- Job: close the gap round an instrument's horizontal deck, so that light from the vents below can't reach the measuring room above.
- Datum: centre line of the deck and its front edge, mm. The deck is 402 wide and 512 deep. Over the front 216 its right edge is set in to x = 197.
- Walls round it: sides at x = ±205, but a lining at x = 198.5 along the front 214 on the right. The rear wall is 3 behind the deck. In front a flat face lies 2 ahead for x within ±172; beyond that the wall bows to about 15 ahead at x = 172 and 11 at x = 195. On the left it turns into the side wall with an inner radius of 7.
- The rear wall has a horizontal joint 3 below the deck's underside, which must be covered too.
- The shell slides on from the front after the seal is in place.
- 200 a year.

The gaps vary from 1.5 to 15 mm and the shell slides past them, so the seal has to be soft and follow the outline. One frame of 6 mm black foam, cut from sheet and stuck under the deck, does this without corner joints.

It overlaps the deck by at least 8 mm for the adhesive. Outside the deck it is cut oversize: 2.3 mm past each side wall, 2 mm past the front face and the right lining, and 1 mm past the rear wall. The foam is therefore pressed against the shell all round. The front corners reach forward to follow the bowed wall.

At the left one the foam's edge slants past the wall's 7 mm radius. If this edge lay 2 mm further in, it would cut across the radius and leave a gap about 0.6 mm wide and nearly 6 mm long, through which light would get into the measuring room. Where it lies, the foam is about 1.4 mm oversize there too.

The 6 mm thickness comes from the rear joint: with the seal hanging from the deck's underside, the joint lies at its mid height, with 3 mm of foam above and below.

CAD program (build123d, mm):

```python
"""Deck seal. Foam under the deck's edge, which keeps the vents' light out of the measuring room.

The deck's front edge lies at y = -242, its underside at z = 6.
"""

from build123d import *

HALF = 210
REAR = 275
WALL = 5
SLOT_BACK = -244
HATCH_Y = -95
LINING_X = 198.5
LINING_R = 67
INNER = HALF - WALL
DECK_HALF = 201

side = [(170, SLOT_BACK - 2), (170, -258.5), (202.5, -253), (INNER + 2.3, -247.2), (INNER + 2.3, REAR - 1)]
with BuildPart() as seal:
    with BuildSketch():
        Polygon(*side, *[(-x, y) for x, y in side[::-1]], align=None)
        with Locations((-2, 14)):
            RectangleRounded(2 * DECK_HALF - 20, 496, 4, mode=Mode.SUBTRACT)
        with Locations((LINING_X + 2, HATCH_Y + LINING_R - 1)):
            Rectangle(20, 300, align=(Align.MIN, Align.MAX), mode=Mode.SUBTRACT)
    extrude(amount=6)

result = seal.part
```
